- Task: hold a link's pivot away from the side of a pipe crawler's lift, so that the link clears other arms.
- Datum: the flat mounting face, with an M5 thread in it. At two of the four places this face is a 1.5 mm sheet with a plain hole, and the thread begins behind it.
- A shoulder screw (M5 thread 15 mm long, 6 mm shoulder) passes through this part. Its shoulder must seat 8 mm from the datum.
- The link's middle plane lies 11 mm from the datum.
- Load: up to 300 N in the link's plane, in either direction.
- The screw can be tightened to 4 kN.
- Wet and gritty surroundings.
- Number needed: 1,200 a year.

If the screw stood out 11 mm on its own, its thread would take 300 × 11 = 3,300 N mm in bending. A stiff tube clamped under the shoulder takes it over.

- **Length:** 8 mm, as the shoulder's seat demands; it also leaves 7 mm of the screw's thread beyond the face, or 5.5 mm where the sheet lies between.
- **Outside:** 11 mm. The foot's section modulus is 125 mm³, so bending adds 26 MPa at its edge. Over 75 mm² of foot, a clamp force of 2 kN is enough to keep that edge closed.
- **Bore:** 5.1 mm passes the M5 thread but not the 6 mm shoulder, which seats on the end face over only 7.6 mm². At 2 kN that is 265 MPa, and the load, 3 mm beyond this face, adds up to 92 MPa at the shoulder's edge. These 357 MPa are the spacer's weak spot: the bar must be cold-drawn, with a yield strength of at least 450 MPa, and the screw is tightened to little more than 2 kN.

The piece is turned from 316 bar and passivated. Both ends are faced square, because they set the pivot's direction.

The model, in CadQuery:

```python
"""Lattice spacer. The shoulder screw clamps it, so that its foot takes the link's bending off the thread."""

import cadquery as cq

LATTICE_STAND = 8


def ring(bore, outside, length):
    return cq.Workplane("XY").circle(outside / 2).circle(bore / 2).extrude(length)


result = ring(5.1, 11, LATTICE_STAND)
```
